In a flat-wound lithium cell roll, something must keep anode and cathode apart yet let ions through. Heights are from the roll's foot.

- Cathode: 50 turns, 0.175 mm thick, from 2 to 182.7 mm.
- Anode: 52 turns, 0.12 mm thick, from 1 to 183.7 mm. It is the first and the last electrode in the roll.
- Lie between cathode and anode on both faces of the cathode, and stand about 1 mm past the anode at both edges.
- The outermost anode turn must be covered as well, since the roll is handled before it is boxed.
- A plastic stop lies above the roll at 185.2 mm.
- The whole roll must fit 170.3 x 34.3 mm. Thickness used here is lost to the electrodes.
- It soaks in LiPF6 carbonate electrolyte for the cell's life.
- Needed: 2,000,000 sets a year, one for each roll.

Two webs of porous polypropylene are wound in with the electrodes, one on each side of the cathode. The pores hold electrolyte for the ions, and the plastic stops electrons.

Each web is 0.016 mm thick. Over 50 turns the two webs take 1.6 mm of the roll's radius, so a web twice as thick would cost more than four turns of electrode.

The webs are 184.7 mm high. That is 1 mm past the anode at each edge and 0.5 mm short of the stop. At the foot, the overhang folds over the strips' ends and covers them.

After the last anode turn the webs run on for ten layers, 0.16 mm in all. This skin covers the anode while the roll is handled. The ends of the roll are round, so the webs wind on without creases.

CAD program (CadQuery, mm):

```python
"""Separator."""

import cadquery as cq

WIDTH, THICK, HEIGHT = 173.7, 71.7, 204.8
POLE_TOP = 5.4
FILM = 0.1
CAN_W = WIDTH - 4 * FILM
CAN_T = THICK - 2 * FILM
WALL = 0.8
LID = 2
CAN_Z = POLE_TOP - HEIGHT + FILM
PAD_H = 1
RECESS = 0.3
RING = 2.5
RING_Z = PAD_H - LID + RECESS
PLAY = 0.5
CORE_W = CAN_W - 2 * (WALL + PLAY + 2 * FILM)
CORE_T = CAN_T - 2 * (WALL + PLAY + FILM)
TRAY = 1.2
TRAY_Z = -LID - 0.2
CUP_H = TRAY_Z - RING_Z + RING
RIM_H = 0.5
STEM_PROUD = 0.3
LINK_Z = TRAY_Z - CUP_H - TRAY - RIM_H - STEM_PROUD
TAB_Z = LINK_Z - 7
TAB_RISE = 1
SPACER = 0.5
CORE_Z = CAN_Z + WALL + SPACER + FILM
ROLL_H = TAB_Z - TAB_RISE - CORE_Z
TURNS, GROUP = 50, 10  # every ten turns of the spiral are drawn as one closed turn, ten times as thick
RUN_OUT = 1  # further turns of anode inside the first turn of cathode, and outside the last
CATHODE = 0.175
ANODE = 0.12
SEPARATOR = 0.016
PITCH = GROUP * (CATHODE + ANODE + 2 * SEPARATOR)
ROLL_R = (CORE_T - 2 * FILM) / 4
SKIN_R = ROLL_R - GROUP * SEPARATOR  # under the separator's closing turns
EYE_R = SKIN_R - 2 * RUN_OUT * ANODE - PITCH * TURNS / GROUP
FLAT = CORE_W - 2 * (FILM + ROLL_R)  # the straight run between the round ends


def band(r, build, height):
    """Flat turns, from radius r outward."""
    outer = r + build
    return (
        cq.Workplane("XY")
        .slot2D(FLAT + 2 * outer, 2 * outer)
        .slot2D(FLAT + 2 * r, 2 * r)
        .extrude(height)
    )


def turns(under, thickness):
    """The bands of one strip of a roll, wound flat over the strips under it."""
    return [
        band(EYE_R + RUN_OUT * ANODE + k * PITCH + GROUP * under, GROUP * thickness, ROLL_H)
        for k in range(TURNS // GROUP)
    ]


# Both webs as one piece, their overhang laid over the roll's foot
webs = band(EYE_R, ROLL_R - EYE_R, GROUP * SEPARATOR)
webs = webs.union(band(SKIN_R, ROLL_R - SKIN_R, ROLL_H))
for strip in turns(ANODE / 2, SEPARATOR) + turns(ANODE / 2 + SEPARATOR + CATHODE, SEPARATOR):
    webs = webs.union(strip)

result = webs
```
